We need the top surface of the skid under a palletizing robot; 150 a year. Take the robot's vertical axis as origin, x forward.

The skid frame is welded from 100 mm square steel tube, with all tops level. Its outline runs from x = −892 to 834. It is 910 wide from the back to x = 536, and 1,520 wide from there on. Between the two inner lengthwise tubes, 300 mm is open.

- The robot's pedestal stands on the deck. Eight M16 bolts pass through to a tapped pad below, at x = −200, −110, 20 and 110, y = ±115.
- Cables come up through a 70 mm way at (−50, 0).
- M16 floor anchors are drilled and dropped in from above at (784, ±720) and (−842, ±415). Their nuts and washers go in by the open ends of the tubes, 40 mm away, and are tightened from there.
- A cabinet gusset is held by M6 screws at x = −768, y = −135, −60 and 15. Nobody can reach a nut there.

A fitter of 1,000 N may stand anywhere. The hall is dry.

One sheet over the whole T ties the tubes together and leaves no seams for dust, so I cut it in one piece by laser from S235, which welds straight onto the frame.

The thickness comes from the fitter standing over the 300 mm opening. On a strip 300 wide, 1,000 N gives 75 N m, and 5 mm of steel sees 75,000 / 1,250 = 60 MPa. The same 5 mm gives the gusset's M6 screws five turns of thread, tapped directly in the deck.

The pedestal bolts get 17.5 mm holes. The anchor holes are 25 mm, wide enough for the drill and the anchor's bare stud, and small enough for a flush plug. The nut, about 27 mm over its corners, and the 30 mm washer would not pass, but they come in by the tube's end. The outer corners have a 3 mm radius and the cut outline is broken by 0.3 mm, since hands and shoes meet it. The deck weighs about 69 kg. It is powder-coated after welding, with the faces under the pedestal bolts masked, so that no paint creeps in the clamped joint.

CAD program (build123d, mm):

```python
"""Skid deck."""

import math
from typing import NamedTuple
from build123d import *

class Holes(NamedTuple):
    """Like holes that go in from a face: plain, pointed, reamed or tapped, with a counterbore (d, depth) or a countersink (d)."""
    face: Plane
    points: list
    d: float
    depth: float
    kind: str = "plain"
    through: bool = False
    counterbore: tuple = ()
    countersink: float = 0


def grid(xs, ys):
    return [(x, y) for x in xs for y in ys]


def both(size, middle=0):
    return middle - size, middle + size


def facing(way, x=0, y=0, z=0):
    """The plane through a point that looks along an axis. Its own x and y are: X, Y on +Z; X, Z on -Y; Y, Z on +X; the opposite ways turn its y over."""
    normal = Vector(*(float(way[0] + "1") * (way[1] == axis) for axis in "XYZ"))
    return Plane((x, y, z), (0, 1, 0) if way[1] == "X" else (1, 0, 0), normal)


PITCH = {3: 0.5, 4: 0.7, 5: 0.8, 6: 1, 8: 1.25, 10: 1.5, 12: 1.75, 16: 2, 18: 1}
CLEAR = {3: 3.4, 4: 4.5, 5: 5.5, 6: 6.6, 8: 9, 10: 11, 12: 13.5, 16: 17.5}
EDGE_BREAK = 0.3  # on cut edges that a hand meets
DOWN = (Align.CENTER, Align.CENTER, Align.MAX)
SKID_TUBE, DECK_T = (100, 5), 5
SKID_X, SKID_HALF, TEE_X, TEE_HALF = (-892, 834), 455, 536, 760
ANCHOR_IN, ANCHOR_WAY_D = 40, 25  # drill, M16 anchor and driver go down through deck and tube, and a flush plug closes the way
ANCHOR_AT = grid([SKID_X[1] - SKID_TUBE[0] / 2], both(TEE_HALF - ANCHOR_IN)) + grid([SKID_X[0] + SKID_TUBE[0] / 2], both(SKID_HALF - ANCHOR_IN))
FLOOR_WAY = (-50, 0, 70)
SOLE_AT = grid((-200, -110, 20, 110), both(115))
STAY_AT = grid([-768], (-135, -60, 15))
DECK_THREADS = Holes(facing("+Z", z=DECK_T), STAY_AT, 6, DECK_T, "tapped", through=True)


def outline(corners, mode=Mode.ADD):
    """Adds a polygon of (x, y) or (x, y, radius) to the sketch being built."""
    if sum(a[0] * b[1] - a[1] * b[0] for a, b in zip(corners, [*corners[1:], corners[0]])) < 0:
        corners = corners[::-1]
    turns = []
    for before, corner, after in zip([corners[-1], *corners], corners, [*corners[1:], corners[0]]):
        at, radius = Vector(*corner[:2]), corner[2] if len(corner) == 3 else 0
        a, b = ((Vector(*other[:2]) - at).normalized() for other in (before, after))
        half = math.radians(a.get_angle(b)) / 2
        turns.append([at + a * radius / math.tan(half), at + (a + b).normalized() * (radius / math.sin(half) - radius), at + b * radius / math.tan(half)] if radius else [at])
    edges = []
    for turn, following in zip(turns, [*turns[1:], turns[0]]):
        edges += [Edge.make_three_point_arc(*turn)] if len(turn) == 3 else []
        edges += [Edge.make_line(turn[-1], following[0])] if (turn[-1] - following[0]).length > 1e-6 else []
    add(Face(Wire(edges)), mode=mode)


def tap_drill(d):
    return round((d - PITCH[d]) * 20) / 20


def drilled_depth(holes):
    return holes.depth + 3 * PITCH[holes.d] if holes.kind == "tapped" and not holes.through else holes.depth


def drill(*patterns):
    for holes in patterns:
        with Locations(holes.face), Locations(*holes.points):
            Cylinder(holes.d / 2, holes.depth, align=DOWN, mode=Mode.SUBTRACT)
            if drilled_depth(holes) > holes.depth:
                Cylinder(tap_drill(holes.d) / 2, drilled_depth(holes), align=DOWN, mode=Mode.SUBTRACT)
            if holes.kind == "pointed":
                with Locations((0, 0, -holes.depth)):
                    Cone(0, holes.d / 2, 0.3 * holes.d, align=DOWN, mode=Mode.SUBTRACT)
            if holes.counterbore:
                Cylinder(holes.counterbore[0] / 2, holes.counterbore[1], align=DOWN, mode=Mode.SUBTRACT)
            if holes.countersink:
                Cone(0, holes.countersink / 2, holes.countersink / 2, align=DOWN, mode=Mode.SUBTRACT)


def pierce(points, d):
    with Locations(*points):
        Circle(d / 2, mode=Mode.SUBTRACT)


def plate(blank, thickness, *patterns):
    with BuildPart() as piece:
        extrude(blank, thickness)
        drill(*patterns)
    return piece.part


def skid_deck_blank():
    with BuildSketch() as blank:
        half = [(SKID_X[0], SKID_HALF), (TEE_X, SKID_HALF), (TEE_X, TEE_HALF), (SKID_X[1], TEE_HALF)]
        outline([(x, y, 3) for x, y in half] + [(x, -y, 3) for x, y in half[::-1]])
        pierce([FLOOR_WAY[:2]], FLOOR_WAY[2])
        pierce(SOLE_AT, CLEAR[16])
        pierce(ANCHOR_AT, ANCHOR_WAY_D)
    return blank.sketch


piece = plate(skid_deck_blank(), DECK_T, DECK_THREADS)
thickness = DECK_T

with BuildPart() as sheet:
    add(piece)
    normals = {}
    for face in sheet.faces():
        for edge in face.edges().filter_by(lambda edge: not edge.is_closed and round(edge.length, 3) != thickness):
            normals.setdefault(edge, []).append(face.normal_at(edge @ 0.5))
    chamfer([edge for edge, (one, other) in normals.items() if one.get_angle(other) > 45], EDGE_BREAK)

result = sheet.part
```
